- Supports one end of a crossmember and ties it to the side frame of a tracked chassis.
- Datum: the inboard face of a steel plate on the side frame, 50 mm long and 40 mm high. The part is fixed to this face, with its seat level with the plate's top edge.
- The crossmember is 40 mm wide and lies on the seat. Its end stands 1 mm from the plate.
- Four M8 screws come down through it, 28 and 70 mm from the plate and 10 mm each side of the centre line. They reach 18 mm below the seat. They are tightened from above with one tool.
- Room: 95 mm out from the plate, 44 mm wide, 25 mm deep below the seat.
- Bending: 40 N m in normal use, 120 N m when a track hits a kerb.
- Outdoors. 200 a year.

With one tool from above, the threads have to be in the part itself. A solid 40 x 20 bar gives the 18 mm of screw full engagement and matches the crossmember's width. I choose S235 flat bar, sawn to 82 mm, which leaves 12 mm beyond the outer screws.

The bar stands end-on against the plate and is welded round its edge. At 120 N m the full section there, 2,667 mm³, sees 45 MPa. At the first pair of screws 24 mm of width remains, or 1,600 mm³ and 75 MPa.

A plain sawn end can't be welded along the top. The seat is flush with the plate's top edge, which leaves no corner for a fillet, and a raised bead would lift the crossmember. Fillets of 3 mm leg on the other three sides alone would see about 255 MPa at 120 N m, above the steel's yield of 225. So the top edge of the end at the plate has a bevel of 5 mm at 45°, which is filled with weld and ground flush with the seat. With all four sides welded, the stress stays under 100 MPa.

Between the screw pairs the metal does little, so a 25 mm hole takes out about 77 g. It leaves 15 mm of width, a modulus of 1,000 mm³. Even if the crossmember shared none of the load there, the stress would be 120 MPa against a yield of 225 at this thickness.

All five holes run the same way and are made in one jig.

CAD program (build123d, mm):

```python
"""Joint bracket. Z = 0 is the end on the plate, and Z runs out from it. X points up: the seat is the face at x = 10."""

from itertools import product as every
from build123d import *

GAUGE = 530
TUBE_H = 40
TUBE_W = 20
JOINT_XS, JOINT_ACROSS = (179, 221), 20
JOINT_M = 8
BRACKET_L, BRACKET_BORE = 82, 25  # a lightening hole between the screws
BRACKET_BEVEL = 5  # at 45° along the top of the end on the plate, for a weld that is ground flush with the seat
JOINT_PLATE_T = 6
BRACKET_HOLES = [(y * JOINT_ACROSS / 2, (GAUGE - TUBE_W) / 2 - JOINT_PLATE_T - x) for x, y in every(JOINT_XS, (-1, 1))]
BRACKET_BORE_AT = sum(z for _, z in BRACKET_HOLES) / len(BRACKET_HOLES)

with BuildPart() as bracket:
    with BuildSketch():
        RectangleRounded(TUBE_W, TUBE_H, 1)
    extrude(amount=BRACKET_L)
    with BuildSketch(Plane.YZ):
        with Locations(*BRACKET_HOLES):
            Circle(JOINT_M / 2)
        with Locations((0, BRACKET_BORE_AT)):
            Circle(BRACKET_BORE / 2)
    extrude(amount=TUBE_W, both=True, mode=Mode.SUBTRACT)
    with BuildSketch(Plane.XZ):
        Polygon((TUBE_W / 2 - BRACKET_BEVEL, 0), (TUBE_W / 2, 0), (TUBE_W / 2, BRACKET_BEVEL), align=None)
    extrude(amount=TUBE_H, both=True, mode=Mode.SUBTRACT)

result = bracket.part
```
